Two cheeks on each side of the hull hold the tilting head's pivot pin and the fixed end of its hydraulic cylinder. This is the cheek next to the hull. Datum: the pivot's centre.

- The cylinder pin is 94 mm forward and 127 mm up.
- Both pins step down to 16 mm in this plate and are clamped against it, so that they can't turn. They are 20 mm elsewhere.
- The hull's flat side wall lies against this plate and is welded to it. The wall's front edge leans 20° backward going up and passes 75 mm behind the pivot at pivot height. A parallel cross plate stands 54 mm further back.
- A lamp shelf is welded on top, 129 mm above the pivot, from 54 mm forward of the datum to 160 mm behind it.
- A camera lead needs a 12.5 mm grommet hole, 80 mm back and 65 mm up.

The cylinder pushes with 12.6 kN, half of it here. Submerged use; 80 a year.

All the forces lie in the plate's own plane, so it stays flat: 4.76 mm stainless 304, laser-cut. The two pin holes are reamed in line through the welded hull, because welding would shift holes finished beforehand.

Those holes are 16 mm, so the pin's shoulder has a face to clamp on. Half the cylinder's push, 6.3 kN, bears on 16 × 4.76 mm, or 83 MPa. Round the cylinder pin the edge runs about 26 mm from the centre. That leaves 18 mm of metal beyond the hole, and tearing out would take shear on two such strips at only 37 MPa.

From there the outline widens backward and laps 54 mm over the hull's wall, which gives the welds their length, and the top edge is straight for the shelf. The camera's hole is cut in every piece, so left and right are the same part.

The model, in FreeCAD:

```python
"""Inner cheek. x runs to the rear, y up and z through the thickness; the pivot's centre lies at PIVOT, not at the origin."""

import math
import FreeCAD as App
import Part
from FreeCAD import Vector

T3 = 3.04
T5 = 4.76
T6 = 6.35
RAKE = 20
FENDER_Z = 445
FENDER_MID = 831
FENDER_HALF = 254
SHELF_Z = 540
CAMERA_LEAD = (510, 470)
GROMMET_D = 12.5
PIVOT = (430, 405)
ANCHOR = (336, 532)
PIN_TIP = 16  # stepped down, where a pin is clamped in the inner plate


def cos(a): return math.cos(math.radians(a))


def tan(a): return math.tan(math.radians(a))


def fender_front(z):
    return FENDER_MID - FENDER_HALF - (FENDER_Z - z) * tan(RAKE)


def outline(points):
    """A closed outline; a third number rounds that corner."""
    corners = [Vector(p[0], p[1], 0) for p in points]
    starts, ends, arcs = [], [], []
    for i, (x, y, *radius) in enumerate(points):
        corner = corners[i]
        if radius and radius[0]:
            r = radius[0]
            u = (corners[i - 1] - corner).normalize()
            v = (corners[(i + 1) % len(corners)] - corner).normalize()
            half = u.getAngle(v) / 2
            start = corner + u * (r / math.tan(half))
            end = corner + v * (r / math.tan(half))
            middle = corner + (u + v).normalize() * (r / math.sin(half) - r)
            arcs.append(Part.Arc(start, middle, end).toShape())
        else:
            start = end = corner
            arcs.append(None)
        starts.append(start)
        ends.append(end)

    edges = []
    for i, arc in enumerate(arcs):
        edges.append(Part.LineSegment(ends[i - 1], starts[i]).toShape())
        if arc:
            edges.append(arc)
    return Part.Face(Part.Wire(edges))


def plate(points, thickness, holes=()):
    """Flat plate on z = 0; holes are (x, y, d)."""
    piece = outline(points).extrude(Vector(0, 0, thickness))
    for x, y, d in holes:
        piece = piece.cut(Part.makeCylinder(d / 2, thickness + 2, Vector(x, y, -1)))
    return piece


def cheek(pin_d, *holes):
    back = lambda z: fender_front(z) - T3 / cos(RAKE)
    top, (y, z) = SHELF_Z - T6, ANCHOR
    return plate([(back(352), 352), (back(top), top), (y + 36, top), (y + 18, z + 26, 20), (y - 26, z + 26, 25), (y - 26, z - 20, 26), (PIVOT[0] - 35, 362, 45)], T5, [(*PIVOT, pin_d), (*ANCHOR, pin_d), *holes])


result = cheek(PIN_TIP, (*CAMERA_LEAD, GROMMET_D))
Part.show(result)
```
